This is the drive-side half of a robot's shoulder, which turns on the base and carries the tilting upper arm. Datum: middle of the tilt axis; y toward the drive, z up, x to the rear.

- Below: a ring with its face at z -156, a hub 108 x 10 and on that a spigot 46 x 4. Seven M5 on radius 64, every 36° from -18°. A 12 mm pin at radius 64, 180°, stands up 9.5.
- Tilt reducer: output face at y 92, 86 across, sixteen M4 on a 77 circle. The heads of its flange screws reach y 74, within 104 across.
- Arm barrel: radius 59.3, side face at y 71. It tilts from -120° (forward) to 110°. Above it a pod stands out to about y 110; with the arm upright, its lower end has radius 51 about (x, z) (31, 117).
- Other half: meets at y -31. M5 at (x, z) (-59, -127), (55, -138), (-40, -93), (12, -95); 5 mm dowels at (-57, -92), (36, -117).
- Stop pads 14 x 70: feet at (-54, 20, -94), upright, and (35, 23, -110), leaning 41° rearward. Two M3 each, 24 toward the split and 12 toward the drive from the foot's middle.
- Cables: up the ring's axis through a 23 mm bore. Their tie bracket sits on the split face, M3 at (x, z) (-15.5, -92) and (-4.5, -92).
- Transport bracket: on the drive side, M5 at (x, z) (-40, -142) and (40, -142).
- Vent screw: M4, in the front wall at (y, z) (0, -125).

Peak tilt torque is 178 N m; pad blows reach 28 kN. Indoors; 1,500 a year.

The part is a deep bowl with one cheek, closed below and open at the split, so I cast it in A356 in a metal die round a sand core, treat it to T6 and mill the fits. Walls are about 5.5 mm. The outside is widest at y 0, so the die parts there; the saddle under the barrel is drafted toward the split.

The cheek's inner face stands at y 72.5, 1.5 mm off the barrel. The reducer's output sits in an 86 mm seat, with 5.5 mm of metal under the sixteen screw heads. At peak torque each screw carries 178 / 0.0385 / 16 = 289 N.

The floor rises over the ring's hub and is 7.45 mm thick there, but only 3.3 mm over the spigot. The spigot centres the part. The pin only sets the angle, so it gets a radial slot 12.02 wide and 12.52 long; a second round hole could jam against the spigot.

Each pad stands in a milled pocket, with 1.5 mm free on either side at the front and 3 mm at the rear. Once a blow has squeezed or pushed the pad that far, the pocket's wall takes the side load; until then friction and the screws hold it. A 5 mm rib under each pocket leads the blow down to the floor.

The model, in FreeCAD:

```python
"""Shoulder. J1 is the joint on which it turns on the base, J2 the one on which the arm tilts."""

import math
import FreeCAD as App
import Part
from FreeCAD import Vector

J2_HEIGHT = 340
STOP_PINS = {1: (12, 28)}
STOP_AT = {1: (64, 180)}  # radius and angle of the joint's stop
WAYS = {"+x": Vector(1, 0, 0), "-x": Vector(-1, 0, 0), "+y": Vector(0, 1, 0), "-y": Vector(0, -1, 0), "+z": Vector(0, 0, 1), "-z": Vector(0, 0, -1)}
CENTRE = [(0, 0)]
WALL, STOCK, PRINT = 5.5, 1.5, 16  # cast wall, machining stock, length of a core print
DRAFT = math.tan(math.radians(1.2))
LEAD, BLEND = 0.4, 3  # lead-in chamfer of seats, spigots and shafts; radius where cast shapes meet
PITCH = {3: 0.5, 4: 0.7, 5: 0.8}
CLEAR = {4: 4.5}
COUNTERBORE = {4: 8}


def polar(r, angle, centre=(0, 0)):
    return centre[0] + r * math.cos(math.radians(angle)), centre[1] + r * math.sin(math.radians(angle))


def bolt_circle(d, count, start=0, centre=(0, 0)):
    return [polar(d / 2, start + 360 * k / count, centre) for k in range(count)]


def paired(*points):
    """Each point and its mirror image across the second axis."""
    return [(side * u, v) for u, v in points for side in (-1, 1)]


def shifted(points, by):
    return [(u + by[0], v + by[1]) for u, v in points]


def oblong(u0, u1, v0, v1, r):
    """The corner circles of a rounded rectangle."""
    return [(u0 + r, v0 + r, r), (u1 - r, v0 + r, r), (u1 - r, v1 - r, r), (u0 + r, v1 - r, r)]


R2 = {"outz": 30, "outd": 86, "opcd": 77, "on": 16}  # short high-torque unit 25
TIE_PITCH = 11
TIE_ACROSS = paired((TIE_PITCH / 2, 0))
STOP_R = STOP_AT[1][0]
RING_TOP = 184
RING_SPIGOT = (46, 4)
RING_HUB = (108, 10)
RING_SCREWS = [polar(STOP_R, -18 + 36 * k) for k in range(7)]
STOP_TRAVEL = 0.25  # the spigot centres the shoulder, and the stop pin clocks it in a radial slot
SPLIT = -31  # shoulder and upper arm are each two castings that meet here
SHOULDER_BOTTOM, SHOULDER_FLOOR = RING_TOP - J2_HEIGHT, -145
HUB_ROOM, HUB_ROOF, HUB_BOSS = RING_HUB[0] + 1, SHOULDER_BOTTOM + RING_HUB[1] + 0.05, (120, -138.5)  # the floor rises over the J1 ring's hub: diameter and top
SHOULDER_GAP, SHOULDER_WEB, SHOULDER_SEAM, SHOULDER_FAR = 72.5, 80, 92, 102
FORK_R, SHOULDER_EDGE = 10, 4.5  # radii between saddle and cheeks, and along the edge of both
SHOULDER_ROWS = {0: [(0, 0, 61), (-14, -151, 61.5), (23, -155, 52.5), (103, -70, -58)],
                 30: [(0, 0, 60.4), (-11, -139, 60.5), (19, -151, 50.5), (103, -70, -59)],
                 55: [(0, 0, 59.5), (-11, -120, 55), (12, -138, 45), (107, -72, -64)],
                 73: [(0, 0, 58.8), (-13, -108, 49), (9, -123, 38), (118, -76, -76)],
                 83: [(0, 0, 58.4), (-15.5, -100, 44), (9.3, -112.5, 33.3), (128.6, -80, -88)],
                 SHOULDER_SEAM: [(0, 0, 58), (-18, -92, 39), (9.5, -102, 29), (139, -84, -100)]}
SHOULDER_CHEEK = SHOULDER_ROWS[SHOULDER_SEAM]
SHOULDER_FORK = [(-110, -70, 16), (-1, -109, -32), (110, -141, 16), (110, 90, 16), (-110, 90, 16)]
SHOULDER_BOLTS, SHOULDER_DOWELS = [(-59, -127), (55, -138), (-40, -93), (12, -95)], [(-57, -92), (36, -117)]
SPLIT_GRIP, SPLIT_BOSS, DOWEL = 11, 16, (5, 12)
DOWEL_PRESS = 0.02  # interference
LUGS, LUG_D = paired((40, -142)), 13  # tapped for the transport bracket
VENT = (0, -125)
VENT_BOSS = (14, 7)  # behind the vent screw's seat: diameter, and length of thread
POCKET_AT, POCKET, POCKET_FLOOR, POCKET_R, POCKET_WALL = (-54, 20), (17, 74), -94, 8, 4
REAR_POCKET_AT, REAR_POCKET_WIDTH, REAR_POCKET_DEPTH, REAR_RIB = (28, 54), 20, 8, oblong(31, 36, -10, 56, 2)
PAD_SCREWS = [(0, -24), (0, 12)]
PAD_SCREW = 3
PAD_WALL = 10.5
SHOULDER_TIE = (-10, -92)
J2_SEAT = 62
CLOSE = 0.02


def at(axis, height, point=(0, 0)):
    """A point on the plane across an axis. Its two coordinates are (y, z), (x, z) or (x, y)."""
    u, v = point[0], point[1]
    return {"x": Vector(height, u, v), "y": Vector(u, height, v), "z": Vector(u, v, height)}[axis]


def placed(place, shape):
    return shape.transformed(place.toMatrix())


def tangent(first, second, inset=0):
    """The ends of the straight from one circle (u, v, r) to the next."""
    (a, ra), (b, rb) = [(Vector(u, v, 0), r - inset) for u, v, r in (first, second)]
    heading = math.atan2((b - a).y, (b - a).x) + math.asin((ra - rb) / (b - a).Length)
    out = Vector(math.sin(heading), -math.cos(heading), 0)
    return a + out * ra, b + out * rb


def outline(axis, height, circles, inset=0):
    """A closed run of arcs and tangents, anticlockwise round circles (u, v, r)."""
    runs = [tangent(a, b, inset) for a, b in zip(circles, circles[1:] + circles[:1])]
    edges = []
    for (p, q), (following, _) in zip(runs, runs[1:] + runs[:1]):
        way, chord = q - p, following - q
        turn = math.atan2(way.x * chord.y - way.y * chord.x, way.x * chord.x + way.y * chord.y)
        middle = (q + following) * 0.5 + Vector(chord.y, -chord.x, 0) * (0.5 * math.tan(turn / 2))
        start, end = at(axis, height, q), at(axis, height, following)
        edges.append(Part.LineSegment(at(axis, height, p), start).toShape())
        edges.append(Part.Arc(start, at(axis, height, middle), end).toShape())
    return Part.Wire(edges)


def lofted(axis, rows, ruled=False):
    """A body through rows of (height, circles, inset)."""
    return Part.makeLoft([outline(axis, h, circles, inset) for h, circles, inset in rows], True, ruled, False, 8)


def prism(axis, h0, h1, circles):
    return Part.Face(outline(axis, h0, circles)).extrude(WAYS["+" + axis] * (h1 - h0))


def rods(axis, h0, h1, d, points=CENTRE, draft=0):
    """Round bosses from h0 to h1, d across at h1 and wider toward h0 by the draft."""
    way, length = WAYS[("+" if h1 > h0 else "-") + axis], abs(h1 - h0)
    if draft:
        return [Part.makeCone(d / 2 + draft * length, d / 2, length, at(axis, h0, p), way) for p in points]
    return [Part.makeCylinder(d / 2, length, at(axis, h0, p), way) for p in points]


def slab(axis, h0, h1):
    return prism(axis, h0, h1, oblong(-500, 500, -500, 500, 1))


def new_edges(combined, *parts):
    """The edges where the parts of a body meet."""
    old = Part.Compound([edge for part in parts for edge in part.Edges])
    found = []
    for edge in combined.Edges:
        middle = edge.valueAt((edge.FirstParameter + edge.LastParameter) / 2)
        if Part.Vertex(middle).distToShape(old)[0] > 0.001:
            found.append(edge)
    return found


def fork(circles, half, radius, grow=0):
    """The room between two cheeks, drafted toward the split."""
    rows = [(y, circles, -grow - DRAFT * lean) for y, lean in ((-half, -2 * SPLIT), (SPLIT, half - SPLIT), (half, 0))]
    body = lofted("y", rows, ruled=True)
    return body.makeFillet(radius, [e for e in body.Edges if abs(abs(e.CenterOfMass.y) - half) < 0.001])


DRILL_POINT = math.tan(math.radians(20)) / 2  # length of a 140 degree point, in diameters
TAP_RUNOUT, REAM_RUNOUT, REAM_STOCK = 2, 1, 0.2  # pitches under a thread; mm under a reamer; mm left for it


def sign(way):
    return 1 if way[0] == "+" else -1


def hole_shape(kind, d, depth):
    r = d / 2
    if kind in ("tap", "ream"):
        core, past = (d - PITCH[d], TAP_RUNOUT * PITCH[d]) if kind == "tap" else (d - REAM_STOCK, REAM_RUNOUT)
        side = [(r, 0), (r, -depth), (core / 2, -depth), (core / 2, -depth - past), (0, -depth - past - core * DRILL_POINT)]
    elif kind == "seat":
        side = [(r + LEAD, 0), (r, -LEAD), (r, -depth), (0, -depth)]
    else:
        side = [(r, 0), (r, -depth), (0, -depth - d * DRILL_POINT * (kind == "drill"))]
    return revolved([(0, 0), *side])


def revolved(profile):
    """A body turned about z from (radius, z) corners."""
    corners = [Vector(r, 0, z) for r, z in profile]
    return Part.Face(Part.makePolygon(corners + corners[:1])).revolve(Vector(0, 0, 0), Vector(0, 0, 1), 360)


def holes(kind, way, top, bottom, d, points=CENTRE):
    """The metal that one kind of hole takes away, seen along way."""
    one = hole_shape(kind, d, abs(top - bottom))
    turn = App.Rotation(Vector(0, 0, 1), WAYS[way])
    return [placed(App.Placement(at(way[1], top, p), turn), one) for p in points]


def tapped(way, top, d, points, depth=None):
    return holes("tap", way, top, top - sign(way) * (depth or 2 * d + 0.5), d, points)


def slots(axis, top, bottom, d, points):
    return [prism(axis, top, bottom, [(*a, d / 2), (*b, d / 2)]) for a, b in zip(points[::2], points[1::2])]


def shoulder_rows():
    return sorted({side * y: circles for y, circles in SHOULDER_ROWS.items() for side in (-1, 1)}.items())


def pad_place(side):
    """The underside of a J2 pad, on the floor of its pocket."""
    if side < 0:
        return App.Placement(Vector(*POCKET_AT, POCKET_FLOOR), App.Rotation())
    crest, foot = tangent(*SHOULDER_FORK[1:3], -DRAFT * (SHOULDER_GAP - SPLIT))
    along = (foot - crest).normalize()
    x_dir = Vector(along.x, 0, along.y)
    z_dir = Vector(-along.y, -DRAFT, along.x).normalize()
    place = App.Placement(Vector(crest.x, SPLIT, crest.y), App.Rotation(x_dir, z_dir.cross(x_dir), z_dir, "ZXY"))
    return place * App.Placement(Vector(*REAR_POCKET_AT, -REAR_POCKET_DEPTH), App.Rotation())


def shoulder_skin():
    bowl = lofted("y", [(y, circles, 0) for y, circles in shoulder_rows()])
    lugs = rods("y", 45, SHOULDER_FAR - 0.5, LUG_D, LUGS, DRAFT)
    lugged = bowl.fuse(lugs)
    lugged = lugged.makeFillet(BLEND, new_edges(lugged, bowl, *lugs))
    gap = fork(SHOULDER_FORK, SHOULDER_GAP, FORK_R)
    forked = lugged.cut(gap)
    skin = forked.makeFillet(SHOULDER_EDGE, new_edges(forked, lugged, gap))
    skin = skin.fuse(lofted("y", [(SHOULDER_SEAM + h * (SHOULDER_FAR - SHOULDER_SEAM), SHOULDER_CHEEK, i) for h, i in ((0, 0), (0.4, 1.5), (0.75, 5), (1, 10))]))
    # the underside, with its stock and draft
    under = [(-100, SHOULDER_BOTTOM - 0.5), (-100, -250), (100, -250), (100, SHOULDER_BOTTOM - 0.5), (0, SHOULDER_BOTTOM - 3)]
    corners = [at("x", -100, p) for p in under]
    return skin.cut(Part.Face(Part.makePolygon(corners + corners[:1])).extrude(Vector(200, 0, 0)))


def shoulder_room():
    def inside(y, circles):
        lift = 7 * (y / SHOULDER_SEAM) ** 2  # keeps the wall where the bowl leans out
        return [(x, z + lift * (k in (1, 2)), r) for k, (x, z, r) in enumerate(circles)]

    room = lofted("y", [(y, inside(y, circles), WALL) for y, circles in shoulder_rows()])
    room = room.cut(fork(SHOULDER_FORK, SHOULDER_WEB + STOCK, 14, WALL))
    room = room.cut(slab("z", -260, SHOULDER_FLOOR))
    hub = rods("z", SHOULDER_FLOOR, HUB_BOSS[1], HUB_BOSS[0], draft=DRAFT)[0]
    stop = rods("z", SHOULDER_FLOOR, HUB_BOSS[1], STOP_PINS[1][0] + 6, [polar(*STOP_AT[1])], DRAFT)[0]  # over the J1 stop pin
    room = room.cut(hub.fuse(stop).removeSplitter())
    room = room.cut(prism("y", 60, 100, oblong(-80, 80, -52, 80, 5)))  # hub of the J2 reducer
    room = room.cut(rods("y", SPLIT - SPLIT_GRIP - 4, SPLIT + SPLIT_BOSS, 17, SHOULDER_BOLTS[2:] + SHOULDER_DOWELS))
    return room.cut(rods("y", -78, SPLIT + SPLIT_BOSS, 19, SHOULDER_BOLTS[:2]))


def half_of(body, past=STOCK):
    """What lies on the far side of the split, and a little past it."""
    return body.common(slab("y", SPLIT - past, 200))


def shoulder_core():
    core = half_of(shoulder_room(), PRINT)
    x, z = SHOULDER_TIE
    u, v, w = (size / 2 + POCKET_WALL for size in (*POCKET, REAR_POCKET_WIDTH))
    front, rear = pad_place(-1), pad_place(1)
    for metal in [
            prism("y", SPLIT - PRINT, SPLIT + 10, oblong(x - 11, x + 11, z - 5, -76, 3)),
            placed(rear, prism("z", -PAD_WALL, 14, oblong(-w, w, -v, v, POCKET_R))),
            prism("z", SHOULDER_BOTTOM, rear.Base.z, REAR_RIB),
            rods("x", VENT_SEAT, VENT_SEAT + VENT_BOSS[1], VENT_BOSS[0], [VENT])[0],
            placed(front, prism("z", -PAD_WALL, 14, oblong(-2 * u, u, -v, v, POCKET_R + POCKET_WALL))),
            placed(front, prism("z", SHOULDER_BOTTOM - POCKET_FLOOR, 0, oblong(2, 7, -POCKET[1] / 2, POCKET[1] / 2, 2)))]:  # rib down to the floor
        core = core.cut(metal)
    return core


J2_OUTPUT, J2_SCREW_SEAT, VENT_SEAT = J2_SEAT + R2["outz"], SHOULDER_FAR - 4.5, -70
OUTPUT_HOLES = bolt_circle(R2["opcd"], R2["on"])
PAD_HOLES = [pad_place(side) * App.Placement(Vector(*p, 0), App.Rotation()) for side in (-1, 1) for p in PAD_SCREWS]
PAD_THREAD = PAD_WALL + 1.5
REAR_POCKET = slots("z", REAR_POCKET_DEPTH + 1, 0, REAR_POCKET_WIDTH,  # about that pad's underside
                    [(0, side * (POCKET[1] - REAR_POCKET_WIDTH) / 2) for side in (-1, 1)])[0]
POCKET_PATH = shifted([(i * (POCKET[0] / 2 - POCKET_R), k * (POCKET[1] / 2 - POCKET_R)) for i, k in ((-1, -1), (-1, 1), (1, 1), (1, -1))], POCKET_AT)
SHOULDER_CUTS = [
    # split face
    [prism("y", SPLIT - STOCK, SPLIT, oblong(-80, 80, -165, -70, 0.5))],
    # dowel holes
    holes("ream", "-y", SPLIT, SPLIT + DOWEL[1] / 2, DOWEL[0] - DOWEL_PRESS, SHOULDER_DOWELS),
    # split screws
    tapped("-y", SPLIT, 5, SHOULDER_BOLTS),
    # tie bracket
    tapped("-y", SPLIT, 3, shifted(TIE_ACROSS, SHOULDER_TIE)),
    # room for the reducer's screws
    holes("bore", "-y", SHOULDER_GAP - 1, 75.5, 107),
    # room for the output
    holes("bore", "-y", 75.5, J2_OUTPUT - 4, R2["outd"] + 2),
    # J2 output
    holes("seat", "-y", J2_OUTPUT - 4, J2_OUTPUT, R2["outd"]),
    # output screw heads
    holes("spot", "+y", SHOULDER_FAR + 0.5, J2_SCREW_SEAT, COUNTERBORE[4], OUTPUT_HOLES),
    # output screws
    holes("drill", "+y", J2_SCREW_SEAT, J2_OUTPUT - 0.5, CLEAR[4], OUTPUT_HOLES),
    # transport lugs
    tapped("+y", SHOULDER_FAR, 5, LUGS),
    # underside
    [prism("z", SHOULDER_BOTTOM - 4, SHOULDER_BOTTOM, oblong(-85, 85, -40, 85, 0.5))],
    # cable way
    holes("drill", "-z", SHOULDER_BOTTOM, HUB_BOSS[1] + 1, 25),
    # room for the ring's hub
    holes("bore", "-z", SHOULDER_BOTTOM, HUB_ROOF, HUB_ROOM),
    # ring spigot
    holes("seat", "-z", HUB_ROOF, HUB_ROOF + RING_SPIGOT[1] + 0.15, RING_SPIGOT[0]),
    # ring screws
    tapped("-z", SHOULDER_BOTTOM, 5, RING_SCREWS, 14),
    # stop pin slot
    slots("z", SHOULDER_BOTTOM, SHOULDER_BOTTOM + 10, STOP_PINS[1][0] + CLOSE, bolt_circle(2 * STOP_TRAVEL, 2, STOP_AT[1][1], polar(*STOP_AT[1]))),
    # pocket of the front pad
    slots("z", POCKET_FLOOR + 14, POCKET_FLOOR, 2 * POCKET_R, POCKET_PATH),
    # vent screw seat
    holes("spot", "-x", VENT_SEAT - 4, VENT_SEAT, 10, [VENT]),
    # vent screw
    tapped("-x", VENT_SEAT, 4, [VENT])]


half = half_of(shoulder_skin()).cut(shoulder_core())
for cut in SHOULDER_CUTS:
    half = half.cut(cut)
half = half.cut(placed(pad_place(1), REAR_POCKET))
half = half.cut([placed(place, hole_shape("tap", PAD_SCREW, PAD_THREAD)) for place in PAD_HOLES])

result = half
Part.show(result)
```
